Front half of the oil-filled gearbox that turns a robot's forearm. Datum: forearm axis, joint face x = 0, x forward, z up.
- Joint: plate 194 x 199, centred at z = 19; M8 at y ±84, z -65, 20, 103; 6 mm dowels at y ±85, z -33.
- Forearm spindle: two tapered bearings, outside 110, at x 42 to 67 and 115 to 140; seal 140 x 7.5 from x = 142. Its turning collar, 152 across, starts at x = 153.
- Wheel on the spindle: 133 across, x 23 to 37.
- Its pinion: 21 across, axis at y -37.2, z 64.4; needle bearing 16 x 10 from x = 39.
- Rear half: its room opens at the joint in three overlapping circles, 140 across on the forearm axis, 97 on the pinion's axis and 85 at y 32, z 66.

The joint sees up to 1,030 Nm of bending. Oil reaches 90 °C. It needs filling, draining and a zero mark. Weight at the elbow counts. 3,000 a year.

Weight counts, so the case is aluminium A356. At 3,000 a year a gravity die pays, with a sand core for the inside. Round the pinion the core is 92 across. At 96, as in the rear half, it would leave a top wall of only 3 mm, too thin to stay oil-tight if the core shifts; 92 leaves 5 mm and still clears the pinion widely.

The bending puts up to 1,030 / 0.073 = 14 kN on each bearing, so both sit in one stiff neck, 153 to 157 across, which leaves over 20 mm of wall round the seats. Between them the core widens the room to 128 to save metal. The neck is bored from both ends, which leaves a shoulder behind each bearing. It stops at x = 151, 2 mm short of the collar.

Aluminium grows more than steel: 110 x 9 millionths x 70 K = 0.07 mm at 90 °C. Seats 0.08 under size would hold a ring of full size. But a ring may be 0.018 under size itself, and 0.08 - 0.018 - 0.07 would leave it about 0.01 loose when hot. So the seats are bored 0.11 to 0.13 under size, and drawn at 0.12. Even the loosest ring then keeps 0.11 - 0.018 - 0.07 = 0.02 mm of grip when hot. To fit the rings, the case is warmed to 120 °C, which opens the seats by 110 x 21 millionths x 100 K = 0.23 mm.

The flange is 14 thick, and 12 under the screw heads. Even if the top two of the six screws took the bending alone, each would see 1,030 / 0.183 / 2 = 2.8 kN. The front wall is 15 thick and holds the needle bearing in a blind seat. One oil port is in front near the top, one underneath. A small drilled mark on the neck shows zero.

The model, in build123d:

```python
"""Gearcase. X is forward and Z up, but the origin is the elbow's: the joint face lies at x = 140 and the forearm axis at z = 115."""

import math
from functools import cache
from typing import NamedTuple
from build123d import *

class Gear(NamedTuple):
    """thinned: this gear's share of the play in its mesh."""
    module: float
    teeth: int
    shift: float
    start: float
    end: float
    thinned: float = 0.01


class Cut(NamedTuple):
    """A machined feature that opens toward way. A face lies at its places and clears depth above them; all others go depth down from there.
    kind: face, pocket, groove, seat (a bored fit), slot, spot, drill, ream, tap or fine tap.
    size: a diameter, (length, width, corner), a groove's two diameters, or a slot's (length, width, direction)."""
    kind: str
    size: object
    depth: float
    places: list
    way: tuple


FORE = (1, 0, 0)
AFT = (-1, 0, 0)
LEFT = (0, 1, 0)
UP = (0, 0, 1)
DOWN = (0, 0, -1)


def ring(diameter, angles, centre=(0, 0)):
    return [(centre[0] + diameter / 2 * math.cos(math.radians(a)), centre[1] + diameter / 2 * math.sin(math.radians(a))) for a in angles]


def grid(us, vs):
    return [(u, v) for u in us for v in vs]


def on_x(x, points):
    return [(x, y, z) for y, z in points]


def centres(a, b):
    return a.module * ((a.teeth + b.teeth) / 2 + a.shift + b.shift)


ELBOW_RISE = 115
PITCH = {3: 0.5, 4: 0.7, 5: 0.8, 6: 1, 8: 1.25, 10: 1.5, 12: 1.75, 16: 2, 20: 2.5}
FINE_PITCH = 1.5
CLEAR = {3: 3.4, 4: 4.5, 5: 5.5, 6: 6.6, 8: 9, 10: 11, 12: 13.5, 16: 18.5}
PRESS = 0.03
LEAD_IN = 0.5
DRILL_POINT = 140
CUP_FIT = 0.12  # 0.11 to 0.13: steel rings in aluminium, tight up to 90 C
MARK = (3, 1)
ELBOW_EDGE = 14
ELBOW_SIDE = 97
PLATE_FRONT = 140
CASE_FLANGE = 152
CASE_FLOOR = 179
CASE_FRONT = 194
NECK_END = 291
CASE_SCREWS, CASE_DOWELS = grid((-84, 84), (50, 135, 218)), grid((-85, 85), (82,))
CASE_OUTLINE, CASE_MID, NECK = (2 * ELBOW_SIDE, 199, 16), 134, 155
NECK_BOSS = (258, 68, 78)
ROLL_TEETH, LAY_TEETH = Gear(1.25, 105, -0.3, 163, 177), Gear(1.25, 14, 0.3, 161, 178)
AXIS_4 = (0, ELBOW_RISE)
LAY_AT = ring(2 * centres(ROLL_TEETH, LAY_TEETH), [120], AXIS_4)[0]
LAY_JOURNAL = 12
ROLL_BEARINGS, ROLL_SEAL = (182, 255), 282
TAPER_32014 = (70, 110, 25)
NEEDLE_1210 = (LAY_JOURNAL, 16, 10)
SEAL_4 = (120, 140, 7.5)


def axis_at(point, way, across=None):
    """A frame whose Z runs along way."""
    return Plane(point, across or (LEFT if abs(way[0]) > 0.9 else FORE), way).location


def faceted(facets, edge, wall=0):
    """The convex solid inside the facets with all its edges rounded, less a wall all round."""
    with BuildPart() as solid:
        Box(900, 900, 900)
        for normal, point in facets:
            split(bisect_by=Plane(point, z_dir=normal).offset(-edge), keep=Keep.BOTTOM)
        offset(amount=edge - wall, kind=Kind.ARC)
    return solid.part


def spun(profile, point=(0, 0, 0), way=UP):
    """A (radius, height) profile revolved about way."""
    with BuildPart() as solid:
        with BuildSketch(Plane.XZ):
            Polygon(*profile, align=None)
        revolve(axis=Axis.Z)
    return axis_at(point, way) * solid.part


def rod(diameter, start, end, point=(0, 0, 0), way=UP):
    return axis_at(point, way) * Solid.make_cylinder(diameter / 2, end - start, Plane.XY.offset(start))


def boss(diameter, high, top, way, draft=4):
    """A drafted round boss whose top lies at top."""
    return spun([(0, -high), (diameter / 2 + high * math.tan(math.radians(draft)), -high), (diameter / 2, 0), (0, 0)], top, way)


def pad(size, high, top, way, draft=0, across=None):
    """A rounded rectangle (length, width, corner) at top, which widens by its draft over high below it."""
    grow = high * math.tan(math.radians(draft))
    with BuildPart() as solid:
        with BuildSketch():
            RectangleRounded(*size)
        if draft:
            with BuildSketch(Plane.XY.offset(-high)):
                RectangleRounded(size[0] + 2 * grow, size[1] + 2 * grow, size[2] + grow)
            loft(ruled=True)
        else:
            extrude(amount=-high)
    return axis_at(top, way, across) * solid.part


def blend(casting, feature, radius):
    """Adds a feature to the casting that is being built, with a fillet where the two meet."""
    add(feature)
    fillet(casting.edges(Select.NEW), radius)


def pitch_of(cut):
    return FINE_PITCH if cut.kind == "fine tap" else PITCH[cut.size]


def cutter(cut):
    """What one cut takes away, with its place at the origin and its way along Z."""
    top, floor = (cut.depth, 0) if cut.kind == "face" else (0, -cut.depth)
    if cut.kind == "groove":
        return rod(cut.size[1], floor, top) - rod(cut.size[0], floor, top)
    if cut.kind == "slot":
        along = toward(axis_at((0, 0, 0), cut.way).inverse(), cut.size[2])
        with BuildPart() as slot:
            with BuildSketch():
                SlotOverall(*cut.size[:2], rotation=math.degrees(math.atan2(along.Y, along.X)))
            extrude(amount=floor)
        return slot.part
    if isinstance(cut.size, tuple):
        return pad(cut.size, cut.depth, (0, 0, top), UP)
    r, point = cut.size / 2, 1 / math.tan(math.radians(DRILL_POINT / 2))
    if cut.kind == "seat":
        return spun([(0, 0), (r + LEAD_IN, 0), (r, -LEAD_IN), (r, floor), (0, floor)])
    if cut.kind in ("drill", "ream"):
        return spun([(0, 0), (r, 0), (r, floor), (0, floor - r * point)])
    if cut.kind.endswith("tap"):
        core, end = r - pitch_of(cut) / 2, floor - 2 * pitch_of(cut)
        return spun([(0, 0), (r, 0), (r, floor), (core, floor), (core, end), (0, end - core * point)])
    return rod(cut.size, floor, top)


def machine(cuts):
    """Takes the cuts from the part that is being built."""
    tools = [axis_at(place, cut.way) * tool for cut in cuts for tool in [cutter(cut)] for place in cut.places]
    if tools:
        add(tools, mode=Mode.SUBTRACT, clean=False)


def mark(place, way):
    return Cut("drill", *MARK, [place], way)


def oil_port(place, way, wall, above=6):
    passage = [Cut("drill", 10, wall + 4, [place], way)] if wall > 14 else []
    return [Cut("spot", 20, above, [tuple(Vector(place) + Vector(way) * above)], way), Cut("fine tap", 12, min(wall, 14) + 4, [place], way), *passage]


def gear_room(mouth, floor, way):
    """The room round the spindle's wheel and its pinion. Its outline follows the room in the rear half, but is smaller round the pinion, for a top wall of 5."""
    with BuildPart() as room:
        for centre, diameter in ((AXIS_4, 139), (LAY_AT, 92), ((32, 181), 84)):
            add(boss(diameter, abs(mouth - floor), (floor, *centre), way, 2))
    return room.part


CASE_PORTS = [((CASE_FRONT - 1, -20, 208), FORE), ((156, 0, 36.5), DOWN)]
NECK_MARK = mark((NECK_END - 4, 0, ELBOW_RISE + NECK / 2 - 0.8), UP)
CASE_CUTS = [
    Cut("face", (210, 210, 2), 6, [(PLATE_FRONT, 0, CASE_MID)], AFT),
    Cut("seat", TAPER_32014[1] - CUP_FIT, ROLL_BEARINGS[0] + TAPER_32014[2] - CASE_FLOOR, on_x(CASE_FLOOR, [AXIS_4]), AFT),
    Cut("seat", NEEDLE_1210[1] - PRESS, NEEDLE_1210[2], on_x(CASE_FLOOR, [LAY_AT]), AFT),
    Cut("drill", CLEAR[8], 15, on_x(PLATE_FRONT, CASE_SCREWS), AFT),
    Cut("ream", 6, 9, on_x(PLATE_FRONT, CASE_DOWELS), AFT),
    Cut("face", NECK + 10, 6, on_x(NECK_END, [AXIS_4]), FORE),
    Cut("seat", SEAL_4[1], NECK_END - ROLL_SEAL, on_x(NECK_END, [AXIS_4]), FORE),
    Cut("pocket", 128, 2, on_x(ROLL_SEAL, [AXIS_4]), FORE),
    Cut("seat", TAPER_32014[1] - CUP_FIT, TAPER_32014[2], on_x(ROLL_SEAL - 2, [AXIS_4]), FORE),
    Cut("spot", 14, CASE_FRONT - CASE_FLANGE + 8, on_x(CASE_FRONT + 8, CASE_SCREWS), FORE),
    *oil_port(*CASE_PORTS[0], 14), *oil_port(*CASE_PORTS[1], 9),
]


@cache
def gearcase_outside():
    rear = PLATE_FRONT - 2
    with BuildPart() as case:
        add(faceted([(FORE, (CASE_FRONT, 0, 0)), (AFT, (100, 0, 0)), ((0.04, 1, 0), (rear, ELBOW_SIDE - 1, 0)), ((0.04, -1, 0), (rear, 1 - ELBOW_SIDE, 0)),
                     ((0.04, 0, 1), (rear, 0, 232)), ((0.1, 0, -1), (rear, 0, 98))], ELBOW_EDGE))
        split(bisect_by=Plane.YZ.offset(rear))
        add(pad(CASE_OUTLINE, CASE_FLANGE + 2 - rear, (rear, 0, CASE_MID), AFT, -2))
        blend(case, spun([(0, rear), (NECK / 2 + 2, rear), (NECK / 2 - 1, NECK_END + 3), (0, NECK_END + 3)], (0, *AXIS_4), FORE), 8)
        add(spun([(0, CASE_FLANGE - NECK_BOSS[0]), (17, CASE_FLANGE - NECK_BOSS[0]), (13, -4), (9, 0), (0, 0)], NECK_BOSS, FORE))
    return case.part


@cache
def gearcase_room():
    with BuildPart() as room:
        add(gear_room(PLATE_FRONT - 3, CASE_FLOOR, FORE))
        add(spun([(0, 170), (51, 170), (51, 214), (64, 222), (64, 240), (51, 248), (51, 320), (0, 320)], (0, *AXIS_4), FORE))
    return room.part


def toward(frame, way):
    return (frame * Pos(way)).position - frame.position


with BuildPart() as case:
    add(gearcase_outside())
    add(gearcase_room(), mode=Mode.SUBTRACT)
    machine([*CASE_CUTS, NECK_MARK])

result = case.part
```
